- Covers a welded tube frame, 1524 × 914, and ties it together. 20 a year, indoors.
- Datum: centre, x lengthways. The frame is notched from x 605 to its end, y ±152.
- M10 gearmotor screws pass into pads below: x −86, 48 at y ±167, ±269; x −506, −372 at y 27, 129. Each gearmotor pushes or pulls 17 kN.
- Column: four M12 at x ±118, y ±78, and a 46 post at the centre.
- Cranks dip through at x 67 to 149, y ±(205 to 310), and at x −353 to −271, y −12 to 102.
- Floor anchors are reached at (104, ±321) and (−276, −6).
- Grommets for 40 holes: x 335, y 0, ±220.
- A bracket with 9 kg of motor drives is welded on top, x 202 to 431.
- Switchgear below, x 450 to 572, y ±127, must lift out.
- M5 screws: x 457, 587 at y ±143; (−430, −87), (−430, −137), (−640, −127), (−350, −52), (−260, −52).

This is a flat sheet with many holes, so I laser it in one piece from S235. At 6 mm it holds the M5 threads. The M10 and M12 screws only pass through, in 11 and 13.5 mm holes, and the pads below take the gearmotors' 17 kN.

The outline stands 3 mm inside the frame's edges, which leaves a ledge for the weld.

Three openings of 98 × 198 mm clear the cranks by 3 mm at one side and 13 mm at the other. I make them longer than the cranks need, so that a socket also reaches the floor anchors through them. A hatch of 142 × 260 mm lets the switchgear out, and a 50 mm hole clears the post. There is also one 8 mm drain.

Hands go through the openings, so their edges, the drain's and the outline's are chamfered by 0.4 mm on both faces. The small holes end up covered and stay as cut.

The model, in build123d:

```python
"""Base plate."""

import math
from build123d import *

BASE_L, BASE_W = 1524, 914
NOTCH_L, NOTCH_W = 157, 304
BASE_TUBE = (50, 70, 4, 6)  # wide, high, wall, corner radius
TUBE_W = BASE_TUBE[0]
PLATE_T = 6
PLATE_INSET = 3  # the plate stands back from the frame's edges, for the seam
NOTCH_X = BASE_L / 2 - NOTCH_L
BEARER_Y = 125  # either side of the column
RAIL_Y = (BASE_W - TUBE_W) / 2
GEAR_PAD_Y = (RAIL_Y + BEARER_Y) / 2
CRANK_WELL_X, CRANK_WELL_L = (64, 162), 198  # openings that the cranks dip through
PAIR_WELL_Y, PITCH_WELL_Y = 251, 61
DRAIN_D, DRAIN_AT = 8, (-373, -400)
PITCH_X = -280
PAIR_X = 140
PITCH_SHIFT = PITCH_X - PAIR_X  # the pitch gearmotor from the paired ones, along x
PAIR_SHAFT_Y, PITCH_SHAFT_Y = 219, 79  # the gearmotors' output shafts, from the centre line
COLUMN_BOLTS = (236, 156)
DRAW_ROD, DRAW_ROD_X = 12, 70  # holes in the column, not in this plate
POST_WAY = 50
FLANGE_SCREW, FLANGE_BOLTS = 8, (176, 48)
GEAR_RAIL_X = (-100, 62)
GEAR_RAIL_Y = (-52, 50)
GEAR_FOOT_X = (-86, 48)
GEAR_BOLTS = [(x, y) for x in GEAR_FOOT_X for y in GEAR_RAIL_Y]
GEAR_MID_X = sum(GEAR_RAIL_X) / 2
BRACKET_X = 242
DRIVE_Y = (-220, 0, 220)
DRIVE_TERMINAL_X = 93
RISER_X, RISER_D = BRACKET_X + DRIVE_TERMINAL_X, 40  # cable holes under the drives
JUNCTION_AT = (-430, -112)
JUNCTION_SCREW_Y = 25
CLIP_AT = (-640, -145)
CLIP_SCREW_Y = 18
LEAD_CLIP_X = (-350, -260)
LEAD_CLIP_Y = -62
LEAD_CLIP_SCREW_Y = 10
COVER_SCREWS = [(x, y) for x in (457, 587) for y in (-143, 143)]
HATCH_X, HATCH_W = (447, 589), 260
SOCKET_Y = {"power": -100, "signal": 75}
SOCKET_SCREWS = 31.75
SUPPLY_AT = (394, 45)
SLED_SCREWS = [(58, -50), (58, 50)]
CONTACTOR_AT = (533, SOCKET_Y["power"])
CONTACTOR_SCREWS = ((-33, -15), (33, 15))
BLOCK_AT = (466, -84)
BLOCK_SCREWS = ((0, -37), (0, 37))
BOARD_AT = (510, 45)
BOARD_SCREWS = (90, 150)
CLEAR = {3: 3.4, 4: 4.5, 5: 5.5, 6: 6.6, 8: 9, 10: 11, 12: 13.5}
EDGE_BREAK = 0.4  # on cut edges that a hand meets
CUT = Mode.SUBTRACT


def grid(across, along):
    """The four corners of a centred rectangle."""
    return [(i * across / 2, j * along / 2) for i in (-1, 1) for j in (-1, 1)]


def outline(points, plane=Plane.XY, radius=0):
    """A sketch of one polygon, with its corners rounded."""
    with BuildSketch(plane) as sketch:
        with BuildLine():
            Polyline(*points, close=True)
        make_face()
        if radius:
            fillet(sketch.vertices(), radius)
    return sketch.sketch


def mirrored(half):
    """A closed outline from its upper half."""
    return half + [(u, -v) for u, v in reversed(half)]


UNITS = {"pitch": (PITCH_SHIFT, PITCH_SHAFT_Y, 1, -1), "near": (0, -PAIR_SHAFT_Y, -1, -1), "far": (0, PAIR_SHAFT_Y, 1, 1)}
WELLS = [(PITCH_SHIFT + sum(CRANK_WELL_X) / 2, PITCH_WELL_Y)] + [(sum(CRANK_WELL_X) / 2, s * PAIR_WELL_Y) for s in (-1, 1)]
GEAR_HOLES = [(shift + u, shaft_y + side * v) for shift, shaft_y, side, _ in UNITS.values() for u, v in GEAR_BOLTS]
GEAR_BOLT_PITCH = GEAR_RAIL_Y[1] - GEAR_RAIL_Y[0]
PAD_ROWS = [PAIR_SHAFT_Y + GEAR_RAIL_Y[0] - GEAR_PAD_Y + k * GEAR_BOLT_PITCH for k in range(3)]  # the pair stands on the first two, the single gearbox on the last two
JUNCTION_SCREWS = [(JUNCTION_AT[0], JUNCTION_AT[1] + s * JUNCTION_SCREW_Y) for s in (-1, 1)]
CLIP_SCREWS = [(CLIP_AT[0], CLIP_AT[1] + CLIP_SCREW_Y)] + [(x, LEAD_CLIP_Y + LEAD_CLIP_SCREW_Y) for x in LEAD_CLIP_X]


def shifted(at, places):
    return [(at[0] + x, at[1] + y) for x, y in places]


SWITCHGEAR_HOLES = shifted(CONTACTOR_AT, CONTACTOR_SCREWS) + shifted(BLOCK_AT, BLOCK_SCREWS)
DRAW_ROD_HOLES = [(-DRAW_ROD_X, 0), (DRAW_ROD_X, 0)]
BOARD_HOLES, SLED_HOLES = shifted(BOARD_AT, grid(*BOARD_SCREWS)), shifted(SUPPLY_AT, SLED_SCREWS)
TAPPED = {  # piece: (thread, places)
    "base_plate": [(5, COVER_SCREWS + JUNCTION_SCREWS + CLIP_SCREWS)],
    "gearbox_pad": [(10, [(x - GEAR_MID_X, y) for x in GEAR_FOOT_X for y in PAD_ROWS])],
    "column_pad": [(12, grid(*COLUMN_BOLTS))],
    "spring_locator": [(DRAW_ROD, DRAW_ROD_HOLES)],
    "joint_pad": [(FLANGE_SCREW, grid(*FLANGE_BOLTS))],
    "connector_panel": [(3, [(y + u, v) for y in SOCKET_Y.values() for u, v in grid(SOCKET_SCREWS, SOCKET_SCREWS)])],
    "bay_floor": [(4, SWITCHGEAR_HOLES), (3, BOARD_HOLES + SLED_HOLES)],
}


def tapped_holes(piece):
    for d, places in TAPPED[piece]:
        with Locations(*places):
            Circle(d / 2, mode=CUT)


x, y = BASE_L / 2 - PLATE_INSET, BASE_W / 2 - PLATE_INSET
notch_x, notch_y = NOTCH_X - PLATE_INSET, NOTCH_W / 2 + PLATE_INSET
edge = outline(mirrored([(-x, y), (x, y), (x, notch_y), (notch_x, notch_y)]), radius=4)
with BuildPart() as plate:
    with BuildSketch():
        add(edge)
        with Locations(*WELLS):
            RectangleRounded(CRANK_WELL_X[1] - CRANK_WELL_X[0], CRANK_WELL_L, 6, mode=CUT)
        with Locations(DRAIN_AT):
            Circle(DRAIN_D / 2, mode=CUT)
        with Locations(*GEAR_HOLES):
            Circle(CLEAR[10] / 2, mode=CUT)
        with Locations((sum(HATCH_X) / 2, 0)):
            RectangleRounded(HATCH_X[1] - HATCH_X[0], HATCH_W, 10, mode=CUT)
        with Locations(*[(RISER_X, y) for y in DRIVE_Y]):
            Circle(RISER_D / 2, mode=CUT)
        with Locations(*grid(*COLUMN_BOLTS)):
            Circle(CLEAR[12] / 2, mode=CUT)
        Circle(POST_WAY / 2, mode=CUT)
        tapped_holes("base_plate")
    extrude(amount=PLATE_T)
    rims = [wire for face in plate.faces().filter_by(Plane.XY) for wire in face.wires() if len(wire.edges()) > 1 or math.isclose(wire.edge().radius, DRAIN_D / 2)]
    chamfer([e for wire in rims for e in wire.edges()], EDGE_BREAK)  # outline, openings and drain; the other holes are covered

result = plate.part
```
